The whole weight of an oven door rests on one pin, about which it turns 120° by hand. Please design that pin. It is fitted from above, and later the door is lowered onto it.

Heights are from the top of the hinge bracket.

- Bracket: 4 mm thick with an 8.2 hole. Welded under it is a block, 8 mm thick, tapped M8. A lock washer 0.8 thick and 15 across lies on top.
- Door bush: bronze, bore 8. Its rim, 14 across, must run at 5.2 mm; the bush ends at 18 mm.
- Stop screw: its head, 13 across, stands 25 mm from the pin's axis.

Loads: 160 N down, from the door's 80 N and a hand's 80 N. With 80 N pushing the open door against its stop, 80 x 431 / 25 gives about 1.4 kN sideways, 9 mm above the bracket.

The oven is used in a dry room and wiped with alcohol. Quantity: 2,000 a year.

One turned part serves as screw, thrust face and journal. It isn't welded, so free-cutting steel 11SMnPb30 will do; it is zinc-plated.

The collar is 4.4 high, which with the washer puts the bush's rim at 5.2 mm. It is 15.6 across, to carry that rim and to sit broadly on the washer. Two milled flats, 13 apart, take a thin spanner, and the stop screw's head leaves about 11 mm for it.

Above it the journal is 7.8 across, with 0.2 play in the bush. It runs just past the bush's end and has a 1 mm chamfer to guide the door on. At the collar the side load bends it with 1,400 x 3.8 = 5.3 N m, or 114 MPa.

The M8 tail is 15 long, so it fills all 8 mm of thread in the block and shows 2 mm below. It must be done up tight. Then the clamped collar takes the tilt; a loose pin would bend at the thread's root.

CAD program (FreeCAD, mm):

```python
"""Lower pin. Origin: on its axis, under the collar, 0.8 above the top of the bracket."""

import FreeCAD as App
import Part
from FreeCAD import Vector

SHEET = 1
LOCK_T = {4: 0.5, 5: 0.6, 8: 0.8}
LEAD = 0.5
FOOT_H = 30
DOOR_H = 474
AXIS_Z = 427
DOOR_BOTTOM = AXIS_Z - DOOR_H / 2
FASCIA_H = 149
FASCIA_TOP = FOOT_H + FASCIA_H
PIN_D = 8
PIN_PLAY = 0.2
BUSH_RIM = 0.8
SOCKET_L = 12
STOP_T = 6
PIN_TAIL = 15
LOWER_TOP = FASCIA_TOP - SHEET
COLLAR_Z = LOWER_TOP + LOCK_T[8]
COLLAR_H = DOOR_BOTTOM - STOP_T - BUSH_RIM - COLLAR_Z
PIN_FLATS = (13, 0, COLLAR_H)  # across, from, to


def flats(shape, across, z0, z1):
    """Two flats that face +x and -x."""
    for x in (-across / 2 - 10, across / 2):
        shape = shape.cut(Part.makeBox(10, 40, z1 - z0, Vector(x, -20, z0)))
    return shape


r, tip, rim = (PIN_D - PIN_PLAY) / 2, COLLAR_H + SOCKET_L + 2, 7.8

# M8 end; the door's weight rests on the collar
end = Part.makeCone(3.1, 4, 0.9, Vector(0, 0, -PIN_TAIL))
thread = Part.makeCylinder(4, PIN_TAIL - 0.9, Vector(0, 0, 0.9 - PIN_TAIL))
collar = Part.makeCylinder(rim, COLLAR_H - LEAD)
collar_lead = Part.makeCone(rim, rim - LEAD, LEAD, Vector(0, 0, COLLAR_H - LEAD))
pin = Part.makeCylinder(r, tip - 1 - COLLAR_H, Vector(0, 0, COLLAR_H))
pin_lead = Part.makeCone(r, r - 1, 1, Vector(0, 0, tip - 1))

part = end.multiFuse([thread, collar, collar_lead, pin, pin_lead]).removeSplitter()
part = flats(part, *PIN_FLATS)

result = part.removeSplitter()
Part.show(result)
```
